- A ring in the stator stack of a turbomolecular pump. It clamps one fixed blade row, carries the next and surrounds the rotor row between them.
- Heights count from the underside of the clamped row's rim.
- Clamped rim: 257.6 mm outside, 246 mm inside, 8 mm thick, in two halves.
- It lies on the ring below, whose top is a 257.9 mm land, 2 mm high, ending at the datum.
- The next blade row rests at 21.2 mm. The ring above reaches 1.5 mm below that level, with a 258 mm bore.
- Outside: a housing bore of 268 mm.
- Inside: rotor blades 244 mm across, from 9.1 to 20.1 mm, at 30,000 rpm. They need 1 mm clearance cold.
- Eight M8 screws clamp the whole stack through the blade rims.
- If the rotor bursts (133 kJ in all), the ring helps to hold the fragments.
- Vacuum, 100 °C bake; 800 a year.

This ring sets the distance between two blade rows, so the floor of its recess and the top of its land must be parallel and its steps concentric. Both come from turning; the material is 6061-T6.

- **Recess below:** 258 mm bore and 8 mm deep above the datum. It takes the loose halves with 0.2 mm radial play and holds them together as a circle.
- **Skirt:** it reaches 1.5 mm down over the 2 mm land below. The remaining 0.5 mm gap makes the clamping force pass through the blade rims and not round them.
- **Land on top:** 257.92 mm across and 2 mm high, ending at 21.2 mm. With 0.04 mm radial play it centres the ring above.
- **Bore:** 246 mm, for the 1 mm gap at the blade tips.
- **Outside:** 267.8 mm slides into the housing with 0.1 mm to spare all round. That leaves a 10.9 mm wall behind most of the rotor row, as the inner layer against fragments. Containment is to be tested.

The model, in build123d:

```python
"""Middle spacer."""

from collections import namedtuple
from build123d import *

DOWN = (Align.CENTER, Align.CENTER, Align.MAX)
BODY_R = 154
FLOOR_T, SUPPLY_H, COOLER_H, BASE_H, HOUSING_H = 5, 53, 66, 100, 176
Z_COOLER = FLOOR_T + SUPPLY_H
Z_BASE = Z_COOLER + COOLER_H
Z_HOUSING = Z_BASE + BASE_H
Z_INLET = Z_HOUSING + HOUSING_H
PLAY = 0.04  # on the radius of a spigot
Z_ROTOR = Z_INLET - 18
TIP_R = 122
HUB_R = 56
HUB_PROUD = 2
WAIST_R = 64
GAP, BLADE_T = 1.1, 2.6  # between the rows; a blade's thickness round the circle
BLADE_LAND = 0.5  # a flat-lying blade ends in an upright land at both edges
Row = namedtuple("Row", "high blades root_r slot thick waist land", defaults=(2, (BLADE_T, BLADE_T), WAIST_R, BLADE_LAND))
ROTOR_ROWS = [Row(26, 22, HUB_R, thick=(4, 1.8), land=0),
              Row(11, 30, 66), Row(11, 36, 74), Row(6, 40, 84), *4 * [Row(6, 44, 92)]]
UPPER_STATOR, MIDDLE_STATOR, SHEET_STATOR = Row(12, 26, 68, 3.2), Row(8, 32, 74, 3.2), Row(5.4, 40, 92, 1, waist=72)
STATOR_ROWS = [UPPER_STATOR, *2 * [MIDDLE_STATOR], *4 * [SHEET_STATOR]]
ROW_TOPS = [-HUB_PROUD - sum(r.high + s.high + 2 * GAP for r, s in zip(ROTOR_ROWS[:k], STATOR_ROWS)) for k in range(len(ROTOR_ROWS))]
BORE_R, LAND_R, STACK_R, LAND_H, SKIRT_LAP = TIP_R + 1, 129, 134, 2, 1.5
Z_STATORS = [Z_ROTOR + z + GAP for z in ROW_TOPS[1:]]
Spacer = namedtuple("Spacer", "rim high")  # from the underside of the rim that it clamps to its own land
MIDDLE_SPACER = Spacer(MIDDLE_STATOR.high, Z_STATORS[0] - Z_STATORS[1])


def turn(outside, inside=None, grooves=(), inner_grooves=()):
    """Revolves the section between two rising profiles of (r, z), less its grooves."""
    with BuildSketch(Plane.XZ, mode=Mode.PRIVATE) as section:
        Polygon(*outside, *(inside or [(0, outside[0][1]), (0, outside[-1][1])])[::-1], align=None)
        for cuts, way in ((grooves, Align.MIN), (inner_grooves, Align.MAX)):
            for r, z0, z1 in cuts:
                with Locations((r, z0)):
                    Rectangle(BODY_R, z1 - z0, align=(way, Align.MIN), mode=Mode.SUBTRACT)
    revolve(section.sketch, Axis.Z)


def places(holes, lift=0):
    """Where the head of a screw sits at each hole."""
    return [holes.face.location * Pos(x, y, lift - (holes.head[1] if holes.head else 0)) for x, y in holes.spots]


def drill(*sets):
    for holes in sets:
        with Locations(*places(holes._replace(head=None))):
            Cylinder(holes.d / 2, holes.depth, align=DOWN, mode=Mode.SUBTRACT)
            if holes.pitch:
                Cylinder(core(holes) / 2, holes.depth + 3 * holes.pitch, align=DOWN, mode=Mode.SUBTRACT)
            if holes.head:
                Cylinder(holes.head[0] / 2, holes.head[1], align=DOWN, mode=Mode.SUBTRACT)
            if holes.edge:
                Cone(mouth(holes) / 2, mouth(holes) / 2 + holes.edge, holes.edge, align=DOWN, mode=Mode.SUBTRACT)


def mouth(holes):
    return holes.head[0] if holes.head else holes.d


def core(holes):
    """The stock drill for a tap."""
    step = 0.05 if holes.d - holes.pitch < 13 else 0.25
    return round((holes.d - holes.pitch) / step) * step


def make_turned(*section, holes=()):
    with BuildPart() as piece:
        turn(*section)
        drill(*holes)
    return piece.part


def spacer_section(size):
    outside = [(STACK_R - 0.1, -SKIRT_LAP), (STACK_R - 0.1, size.high - LAND_H), (LAND_R - PLAY, size.high - LAND_H), (LAND_R - PLAY, size.high)]
    return outside, [(LAND_R, -SKIRT_LAP), (LAND_R, size.rim), (BORE_R, size.rim), (BORE_R, size.high)]


result = make_turned(*spacer_section(MIDDLE_SPACER))
```
